- One of three legs under a silver-look butter dish, in the classic style of a lion's mask and paw.
- Datum: table level, 57 mm from the dish's centre; x points outward, z up.
- Dish rim: underside at z = 60.5, from x = −2 (edge of a slot) to x = 5, where the rim's edge turns down to z = 54. The inside corner has a radius of 1.2 mm. The rib and beads pressed into the rim leave a groove 0.3 mm deep at x = 0.5 and a row of hollows 0.7 mm deep at x = 3.25 in the underside, which is flat elsewhere.
- Lid: when open it fills a sphere of radius 50.4 mm centred at x = −57, z = 66.5. Stay 1 mm clear.
- The foot must touch the table at x = 8 or beyond for stability, and stay inside x = 23 for the gift box.
- Load: 12 N upward at the foot, from a knife pressed into the butter.
- Washed by hand, polished.
- 60,000 a year.

Sixty thousand ornamented legs a year call for die casting, in zinc, copper-plated so that it can be soldered and silvered. The die parts along the shank and round the mane, so all the ornament faces outward.

The top is a pad 20 mm wide and 2.5 mm thick that fits the strip between slot and turned-down edge, with a bracket below it. Pad, bracket and head end flat at x = −1.5, over 5 mm from the open lid.

The shank curves out to a paw that touches at x = 13. With 12 N there, bending at the slim part (7 x 5.5 mm, 10.5 mm lever) is 126 N·mm / 21 mm³ = 6 MPa. The solder under the pad sees about 1 MPa.

The lion's head would be a thick lump, so a 5.5 mm radius hollow cores it from behind.

CAD program (CadQuery, mm):

```python
"""Leg."""

import math

import cadquery as cq

RIM_D, RIM_Z, EDGE_R = 127, 62, 2.7
DISH_T = 1.5
SOLDER = 0.05  # gap in a soldered seam
LEG_R = 57
LEG_H = RIM_Z - DISH_T
PAW_OUT = 13
TOES = [(0, 11, 6), (3.3, 8.5, 5.4), (-3.3, 8.5, 5.4)]  # across, length, girth
SHANK = [(3, PAW_OUT, 8, 5), (7, 12, 7.5, 5.5), (12, 8, 6.5, 5.5), (19, 2.5, 7, 5.5),
         (26, -0.5, 9, 5.5), (33, -0.5, 11.5, 5.5), (40, 0, 10, 4)]  # height, out, width, depth
MASK_Z, FACE_R, MASK_HOLLOW, MASK_BACK = 45, 7, 5.5, 1.5
LOCKS, LOCK_R, MANE_R = 13, 2.6, 7.8
FEATURES = [(6.2, 0, -0.3, 2), (5.6, 1.4, -2.1, 2), (4.2, 0, -3.9, 1.8),  # nose, muzzle, chin
            (4.9, 2.3, 2, 1.7), (1.2, 4.6, 5, 2.2)]  # brow, ear; each out, across, up, ball
PAD_W, PAD_T, DRAFT = 20, 2.5, 1
BRACKET_W, BRACKET_L, BRACKET_H, BRACKET_FLANK = 15, 3, 8, 75


def lobe(length, girth):
    """An egg along Y, for the toes."""
    return (
        cq.Workplane("YZ")
        .ellipseArc(length / 2, girth / 2, 180, 360, startAtCurrent=False)
        .close()
        .revolve(360, (0, 0), (1, 0))
    )


def sphere(radius):
    """A sphere with its seam at the back."""
    return cq.Workplane(cq.Plane((0, 0, 0), (-1, 0, 0), (0, 0, 1))).sphere(radius)


def mask_hollow():
    # cores out the lion's head from behind
    return sphere(MASK_HOLLOW).translate((-MASK_BACK, 0, MASK_Z))


# pad, soldered under the rim and inside its turned-down edge
pad_block = (
    cq.Workplane("YZ", origin=(0, 0, LEG_H - PAD_T / 2))
    .rect(PAD_W, PAD_T)
    .extrude(PAD_W / 2, taper=DRAFT)
    .mirror("YZ", union=True)
)
pad = (
    cq.Workplane(cq.Plane((-LEG_R, 0, LEG_H + SOLDER), (-1, 0, 0), (0, 0, 1)))
    .circle(RIM_D / 2 - DISH_T - SOLDER)
    .extrude(-2 * PAD_T)
    .edges(">Z")
    .fillet(EDGE_R - DISH_T)
    .intersect(pad_block)
)
bracket_foot = BRACKET_W / 2 - BRACKET_H / math.tan(math.radians(BRACKET_FLANK))
bracket = (
    cq.Workplane("YZ", origin=(0, 0, LEG_H - PAD_T / 2))
    .polyline([
        (-BRACKET_W / 2, 0),
        (-bracket_foot, -BRACKET_H),
        (bracket_foot, -BRACKET_H),
        (BRACKET_W / 2, 0),
    ])
    .close()
    .extrude(BRACKET_L, taper=DRAFT)
    .mirror("YZ", union=True)
)

# lion's mask and mane
mask = sphere(FACE_R)
lock = cq.Workplane(cq.Plane((0, 0, MANE_R), (0, 0, -1), (1, 0, 0))).sphere(LOCK_R)
for i in range(LOCKS):
    mask = mask.union(lock.rotate((0, 0, 0), (1, 0, 0), i * 360 / LOCKS))
for out, across, up, ball in FEATURES:
    for y in {across, -across}:
        mask = mask.union(sphere(ball).translate((out, y, up)))

leg = (
    pad.union(bracket)
    .union(mask.translate((0, 0, MASK_Z)))
    .copyWorkplane(cq.Workplane("YZ", origin=(-MASK_BACK, 0, 0)))
    .split(keepTop=True)
)

# shank and paw
sections = [
    cq.Wire.makeEllipse(
        depth / 2, width / 2, cq.Vector(out, 0, height), cq.Vector(0, 0, 1), cq.Vector(1, 0, 0)
    )
    for height, out, width, depth in SHANK
]
leg = leg.union(cq.Workplane(obj=cq.Solid.makeLoft(sections)))
for across, length, girth in TOES:
    toe = lobe(length, girth).rotate((0, 0, 0), (0, 0, 1), 90)
    leg = leg.union(toe.translate((PAW_OUT, across, girth / 2)))

result = leg.cut(mask_hollow())
```
